One corner of a machine's top plate can't be screwed from above, because another assembly covers it. This part ties that corner to the housing's rear wall instead.

Take as datum the point where the plate's underside meets the wall's inner face, on the centreline of the wall's hole. The plate has two M4 threads, 8 mm deep, 8 mm to each side of that line and 6 mm in from the wall. The wall is 1.5 mm steel with a 5.5 mm hole, 8 mm below the plate, for an M5 × 12 screw put in from outside.

A flange begins 14 mm to one side. A mains inlet begins 20 mm below the plate, and screw heads must stay above it. If someone lifts the machine by its top plate, about 50 N passes through here. Dry interior, 200 a year.

Two faces at right angles and three holes make this a small milled block of 6061, anodised. Outline and vertical holes are cut in one clamping, and the cross thread follows in a jig.

The block is 26 mm long, which leaves 1 mm to the flange, and 12 mm deep, so the plate's threads lie on its middle. It is 14 mm high: the M5 thread then has 3.5 mm of metal below it, and the heads of the M4 screws end 18 mm under the plate, above the inlet.

The M5 thread runs through the full depth. A 12 mm screw engages 10.5 mm of it after the wall, ample for 50 N in aluminium. The M4 holes are 4.5 mm, 0.25 mm clear of the screws all round.

The model, in build123d:

```python
"""Corner block. The origin is the middle of its top face, under the plate; the wall's inner face, with the brief's datum, is at y = 6."""

from collections import namedtuple
from build123d import *

UP = (0, 0, 1)
DOWN = (0, 0, -1)
REAR = (0, 1, 0)
PITCH = {3: 0.5, 4: 0.7, 5: 0.8, 6: 1.0, 8: 1.25}
CLEARANCE = {3: 3.4, 4: 4.5, 5: 5.5, 6: 6.6}
Holes = namedtuple("Holes", "points up d depth through tap ream cbore csk", defaults=(True, 0, False, None, 0))


def drilled(d, points, up, depth):
    return Holes(points, up, d, depth)


def tapped(m, points, up, depth, through=False, cbore=None):
    return Holes(points, up, m, depth, through, tap=m, cbore=cbore)


def core_size(m):
    return round(m - PITCH[m], 1)


def drill_depth(holes):
    """Full depth of a blind hole: two pitches past the thread, one millimetre past the reamer."""
    return holes.depth + (2 * PITCH[holes.tap] if holes.tap else 1)


def at(point, up=UP, along=None):
    return Location(Plane(origin=point, x_dir=along, z_dir=up))


CASE_H = 86
CORNER_AT, CORNER_BLOCK, CORNER_SPAN = (-89, 78), (26, 12, 14), 16  # the wall's hole, across the machine and up from the housing's underside (the plate is at CASE_H); the block's size; the M4 screws' spacing


def outline(corners):
    """A polygon; a third number rounds that corner."""
    with BuildSketch() as sketch:
        area = sum(a[0] * b[1] - b[0] * a[1] for a, b in zip(corners, corners[1:] + corners[:1]))
        Polygon(*[c[:2] for c in (corners if area > 0 else corners[::-1])], align=None)
        for x, y, r in (c for c in corners if len(c) > 2):
            fillet(sketch.vertices().sort_by_distance((x, y, 0))[0], r)
    return sketch.sketch


def rectangle(length, width, radius):
    return [(-length / 2, -width / 2, radius), (length / 2, -width / 2, radius), (length / 2, width / 2, radius), (-length / 2, width / 2, radius)]


def bore(point, up, d, depth):
    with Locations(at(point, up)):
        Cylinder(d / 2, depth, align=(Align.CENTER, Align.CENTER, Align.MAX), mode=Mode.SUBTRACT)


def cut_holes(table):
    for holes in table:
        for point in holes.points:
            bore(point, holes.up, holes.d, holes.depth)
            if not holes.through:
                bore(point, holes.up, core_size(holes.tap) if holes.tap else holes.d - 0.2, drill_depth(holes))
            if holes.cbore:
                bore(point, holes.up, *holes.cbore)
            if holes.csk:
                with Locations(at(point, holes.up)):
                    Cone(holes.d / 2, holes.csk / 2, (holes.csk - holes.d) / 2, align=(Align.CENTER, Align.CENTER, Align.MAX), mode=Mode.SUBTRACT)


CORNER_SCREWS = [(x, 0, -CORNER_BLOCK[2]) for x in (-CORNER_SPAN / 2, CORNER_SPAN / 2)]
CORNER_BLOCK_CORNERS = rectangle(*CORNER_BLOCK[:2], 1)
CORNER_BLOCK_HOLES = [drilled(CLEARANCE[4], CORNER_SCREWS, DOWN, CORNER_BLOCK[2]),
                      tapped(5, [(0, CORNER_BLOCK[1] / 2, CORNER_AT[1] - CASE_H)], REAR, CORNER_BLOCK[1], through=True)]

with BuildPart() as part:
    extrude(outline(CORNER_BLOCK_CORNERS), -CORNER_BLOCK[2])
    cut_holes(CORNER_BLOCK_HOLES)

result = part.part
```
